- Cross rail of a heater's surround. It forms the top edge of the room-air inlet, ties the surround's foot to the heater and shows a badge.
- Datum: centre line, brick face, hearth.
- Posts: inner faces 255.5 either side; they end 3 in front of the brick.
- Inlet's top edge: 75 high. Plates at its ends have their front face 3 in front of the brick and join the rail.
- Burner drawer: front face 7 behind the brick, from 100 high up. M4 threads 111 high, at centre and 200 either side. Its air holes start 119 high and must stay open.
- Next strip above starts 113 high; its front, like this rail's, is 21 in front of the brick. Notches in it, of 7 radius round the screws' axes, pass the screwdriver.
- A fan sucks through the inlet below; burner air enters above. The two must not mix.
- Badge: 63 x 17, two 3 mm pegs 44 apart, centred 200 right and 89 high.
- 3,000 a year.

Keeping the fan from the burners' air decides the section. A shelf runs back 27 mm from the front face, at 105 mm high, and meets the drawer's front above its lower edge. Between the posts it closes the space between surround and heater, with the inlet below and the burner air above. The shelf alone would leave a 10 mm gap past each end, between the post's rear edge and the drawer, and the fan would draw burner air through it. So a silicone foam strip 20 mm wide, 10 mm thick and 54 mm long closes each gap, from the shelf up to 159 mm, where the next strip ends. It is stuck on the post's inner face after brushing and stands 12 mm past the rear edge, so the drawer squeezes it by 2 mm and the flange by 3. It covers only the 10 mm beside the post, clear of the drawer's air holes.

At the shelf's back a flange turns up to 118 mm and lies on the drawer. Its three holes are 5.5 mm for M4 screws, 1.5 mm of play, so a welded surround still lines up.

The front face is 30 mm high, room enough for the 17 mm badge, with two 3.4 mm holes for its pegs. Below it a return runs 18 mm back to the end plates and gives them an edge to weld to.

The rail is 1 mm stainless 430, laser cut, with three bends, brushed after welding.

The model, in CadQuery:

```python
"""Badge rail. z = 0 is its underside, 75 mm above the hearth; y runs back from the brick face, x right from the centre line.
The foam strips at its ends are stuck on the posts, and are left out."""

import cadquery as cq

T, BEND_R, FLANGE = 1, 1, 15
SET = T + BEND_R  # from an outside corner to the flat
CASE_FRONT = -3
OPENING_X = 255.5
RAIL_FRONT = -21
SLOT_Z = (30, 75)
RAIL_TOP = 105
FASCIA_SCREW_X = (-200, 0, 200)
FASCIA_SCREW_Z = 111
FASCIA_HOLE = 5.5
BADGE_X = 200
BADGE_Z = 89
PEG_D = 3
PEG_PITCH = 44
BOX_Y = (7, 128)
SIGNS = (-1, 1)


def pierce(points, d, y):
    """Cutters for holes through the sheet at these (x, z) points, around the face at y."""
    return cq.Workplane("XZ", origin=(0, y, 0)).pushPoints(points).circle(d / 2).extrude(6, both=True)


high, back = RAIL_TOP - SLOT_Z[1], BOX_Y[0] - T
rail = (
    cq.Workplane("YZ")
    .moveTo(back, high + FLANGE - SET)
    .lineTo(back, high + BEND_R)
    .tangentArcPoint((-BEND_R, -BEND_R))
    .lineTo(RAIL_FRONT + SET, high)
    .tangentArcPoint((-SET, -SET))
    .lineTo(RAIL_FRONT, SET)
    .tangentArcPoint((SET, -SET))
    .lineTo(CASE_FRONT, 0)
    .lineTo(CASE_FRONT, T)
    .lineTo(RAIL_FRONT + SET, T)
    .tangentArcPoint((-BEND_R, BEND_R))
    .lineTo(RAIL_FRONT + T, high - SET)
    .tangentArcPoint((BEND_R, BEND_R))
    .lineTo(back - BEND_R, high - T)
    .tangentArcPoint((SET, SET))
    .lineTo(back + T, high + FLANGE - SET)
    .close()
    .extrude(OPENING_X, both=True)
)
rail = rail.cut(pierce([(x, FASCIA_SCREW_Z - SLOT_Z[1]) for x in FASCIA_SCREW_X], FASCIA_HOLE, back))
rail = rail.cut(
    pierce([(BADGE_X + s * PEG_PITCH / 2, BADGE_Z - SLOT_Z[1]) for s in SIGNS], PEG_D + 0.4, RAIL_FRONT)
)

result = rail
```
